A robot's crossbeam hangs in front of a cabinet, and a carriage inside lifts it. Two of these links, left and right, join them through narrow slits in the cabinet. One design should serve both sides; 200 a year.

Datum: the face bolted to beam and carriage, at mid-height, on the front bolt row.

- M8 threads at 0 and 122 mm back, 19 mm above and below the middle.
- Beam block: ends 13 mm back. Carriage: from 111 to 133 mm back.
- Both have a slot at mid-height, 22 mm high and 3.3 deep. The carriage's slot ends 132.5 mm back, with 6.2 mm corners.
- The slit runs from 4.5 mm inside the bolted face to 8 mm outside it.
- Brushes rub both faces 51 mm back, as the link moves up and down; the outer one's bristles slant away from there to 75 mm back.
- Leads of 5.5, 3.5 and 3.5 mm must cross with it, untouched by the brushes.
- Load each: 800 N at the beam's middle, 47 mm ahead of the front bolts, which makes 135 N m at the rear bolts.
- The beam must sit level.

The slit leaves 12.5 mm for everything, so the link is a 6 mm plate, 56 mm high, milled from 6061-T6 and anodised. At the rear holes the stress is 135,000 × 28 / 48,300 = 78 MPa, against a yield point of about 275.

Bolt clearance alone would let the two links sit 1 mm apart in height and tilt the beam. A rib, 3 mm high and 21.96 wide, fits the slots and prevents that. It stays 0.3 mm off their floors, so only the flat face bears. It ends 6.5 mm short of the plate, before the slot's rounded corners.

The leads lie in a duct 15 mm wide and 7 deep, cut from the outside. It runs 1 mm into the rib, which keeps 2 mm there. A step 21 wide and 1 deep takes a flush lid. Where the brushes rub, 2 mm bevels on the plate's and the rib's edges part the bristles. The shape is symmetrical about mid-height, so turning it over gives the other side.

The part in CadQuery (millimetres):

```python
"""Lift arm. Its inner face is x = 0, the front bolt row y = 47 and mid-height z = 0; y runs back.
LIFT_ARM_Z and the heights in LIFT_ARM_BOLTS are measured from the beam's top.
The same piece, turned over, serves the other side."""

import cadquery as cq

LIFT_ARM_T, LIFT_ARM_Z, LIFT_ARM_BOLTS = 6, (-77, -21), ((47, 169), (-30, -68))
LIFT_ARM_Y, LIFT_ARM_MID, LIFT_ARM_H = (36, 179.5), sum(LIFT_ARM_Z) / 2, LIFT_ARM_Z[1] - LIFT_ARM_Z[0]
ARM_KEY_W, ARM_KEY_T, KEY_PLAY = 22, 3, 0.04  # a rib along each lift arm levels the beam on the carriage
ARM_BEVEL, ARM_BEVEL_Y = 2, (86, 122)  # its edges part the brushes like a plough
DUCT_W = 15
DUCT_DEPTH = 7
DUCT_LID_W = 21
DUCT_LID_T = 1


def span(width, centre=0):
    return centre - width / 2, centre + width / 2


def block(xs, ys, width):
    """A box between limits in x and y, centred on z = 0."""
    size = (xs[1] - xs[0], ys[1] - ys[0], width)
    return cq.Workplane("XY", origin=(xs[0], ys[0], 0)).box(*size, centered=(False, False, True))


def stopped_chamfer(body, size, x, z, ys, up):
    """A chamfer on the edge along y at x, z, which runs out as a cone at both ends."""
    start, end = ys
    wedge = (
        cq.Workplane("XZ", origin=(0, start, 0))
        .polyline([(x - up * size, z), (x, z + size), (x, z - size)])
        .close()
        .extrude(start - end)
    )
    body = body.cut(wedge)
    for y in ys:
        body = body.cut(cq.Solid.makeCone(0, size, size, cq.Vector(x - up * size, y, z), cq.Vector(up, 0, 0)))
    return body


CLEARANCE = {2: 2.4, 2.5: 2.9, 3: 3.4, 4: 4.5, 5: 5.5, 6: 6.6, 8: 9}

ys, zs = LIFT_ARM_BOLTS
part = block((0, LIFT_ARM_T), LIFT_ARM_Y, LIFT_ARM_H).edges("|X").fillet(3)
part = part.union(block((-ARM_KEY_T, 0), (LIFT_ARM_Y[0], LIFT_ARM_Y[1] - 6.5), ARM_KEY_W - KEY_PLAY))
for depth, width in ((DUCT_DEPTH, DUCT_W), (DUCT_LID_T, DUCT_LID_W)):
    part = part.cut(block((LIFT_ARM_T - depth, LIFT_ARM_T), LIFT_ARM_Y, width))
for x, width, up in ((LIFT_ARM_T, LIFT_ARM_H, 1), (0, LIFT_ARM_H, -1), (-ARM_KEY_T, ARM_KEY_W - KEY_PLAY, -1)):
    for z in span(width):
        part = stopped_chamfer(part, ARM_BEVEL, x, z, ARM_BEVEL_Y, up)
bolts = (
    cq.Workplane("YZ")
    .pushPoints([(y, z - LIFT_ARM_MID) for y in ys for z in zs])
    .circle(CLEARANCE[8] / 2)
    .extrude(LIFT_ARM_T)
)

result = part.cut(bolts)
```
